- Purpose: to protect the keyed end of a pump's shaft from knocks and rust in store and transit, and to keep the key in place.
- Shaft: 25.4 mm across. Its end is chamfered, 0.9 mm in radius over 1.5 mm of length. A collar 35 mm across begins 41.5 mm from the end, and the sleeve must stop short of it.
- Key: 6.35 mm wide with round ends. Its top stands 15.45 mm from the shaft's axis. It begins 3.4 mm from the shaft's end and runs into the collar.
- Fitting: pushed on by hand over shaft and key, pulled off by hand, no tools. It must stay on when the pump is tipped.
- Surroundings: oiled steel, no load but handling.
- Quantity: 2,000 a year.

A soft, oil-tolerant skin that grips by its own stretch is enough here, so the sleeve is moulded in LDPE with a 1 mm wall.

Its section follows the shaft and is drawn over the key's corners, so the key can't lift out. At the nose the bore is 0.35 mm smaller than the shaft. It widens toward the mouth, so only about the first 17 mm grips and the rest slides on freely. The last 4 mm flare a little to find the shaft.

The nose is drawn in to an opening of 22.5 mm. It stops against the shaft's end, which is 23.6 mm across there, and covers the edge most likely to be struck. From the nose a cone rises steeply enough to pass over the key's rounded end.

Overall the sleeve is 39 mm long, and its mouth stays 3.5 mm short of the collar. The taper also lets it off the mould's core.

The model, in CadQuery:

```python
"""Shaft sleeve."""

from math import acos, atan2, cos, degrees, hypot, radians, sin, tan
import cadquery as cq

SHAFT_D = 25.4
KEY_W = 6.35
KEY_FLOOR = 9.1
LEAD_H = 0.9
SLEEVE_L, SLEEVE_OPENING, SLEEVE_NOSE_R, SLEEVE_NOSE_ANGLE, FLARE_L, FLARE_H = 38, 22.5, 2.5, 48, 4, 0.2
SLEEVE_WALL, SLEEVE_GRIP, SLEEVE_TAPER = 1, 0.35, 0.33


def polar(r, angle):
    return r * cos(radians(angle)), r * sin(radians(angle))


def sleeve_section(grow, z):
    """Round the shaft and drawn over the key's corners."""
    r = (SHAFT_D - SLEEVE_GRIP) / 2 + grow
    x, y = KEY_FLOOR + KEY_W + grow, (KEY_W + grow) / 2
    leaves = degrees(atan2(y, x) + acos(r / hypot(x, y)))
    return (
        cq.Workplane("XY", origin=(0, 0, z))
        .moveTo(*polar(r, -leaves))
        .lineTo(x, -y)
        .lineTo(x, y)
        .lineTo(*polar(r, leaves))
        .threePointArc((-r, 0), polar(r, -leaves))
        .close()
        .val()
    )


def sleeve_skin(wall, nose, nose_r=0):
    """It widens toward a flared mouth; from the nose's corners (r, z) a cone rises over the key."""
    rows = [(0, -SLEEVE_WALL), (SLEEVE_TAPER, SLEEVE_L - FLARE_L), (SLEEVE_TAPER + FLARE_H, SLEEVE_L)]
    dr, dz = polar(SLEEVE_L, 90 - SLEEVE_NOSE_ANGLE)
    r, z = nose[-1][0] + dr, nose[-1][1] + dz
    skin = cq.Solid.makeLoft([sleeve_section(wall + grow, at) for grow, at in rows], True)
    cone = (
        cq.Workplane("YZ")
        .polyline([(0, -SLEEVE_WALL), *nose, (r, z), (0, 3 * SLEEVE_L)])
        .close()
        .revolve(360, (0, 0, 0), (0, 1, 0))
    )
    if nose_r:
        cone = cone.faces("<Z").edges().fillet(nose_r)
    return cq.Workplane(obj=skin).intersect(cone)


def sleeve_room():
    """Its nose is drawn in over the shaft's end, and it grips behind the chamfer."""
    lip, seat = SLEEVE_OPENING / 2, SHAFT_D / 2 - LEAD_H
    return sleeve_skin(0, [(lip, -SLEEVE_WALL), (lip, (lip - seat) / tan(radians(SLEEVE_NOSE_ANGLE)))])


# The edges where the cone meets the skin are the only ones centred just above z = 0
nose_edges = cq.selectors.BoxSelector((-SHAFT_D, -SHAFT_D, 0), (SHAFT_D, SHAFT_D, SLEEVE_L / 4))

result = (
    sleeve_skin(SLEEVE_WALL, [(SLEEVE_OPENING / 2 + SLEEVE_WALL, -SLEEVE_WALL)], SLEEVE_WALL)
    .edges(nose_edges)
    .fillet(SLEEVE_NOSE_R)
    .cut(sleeve_room())
)
```
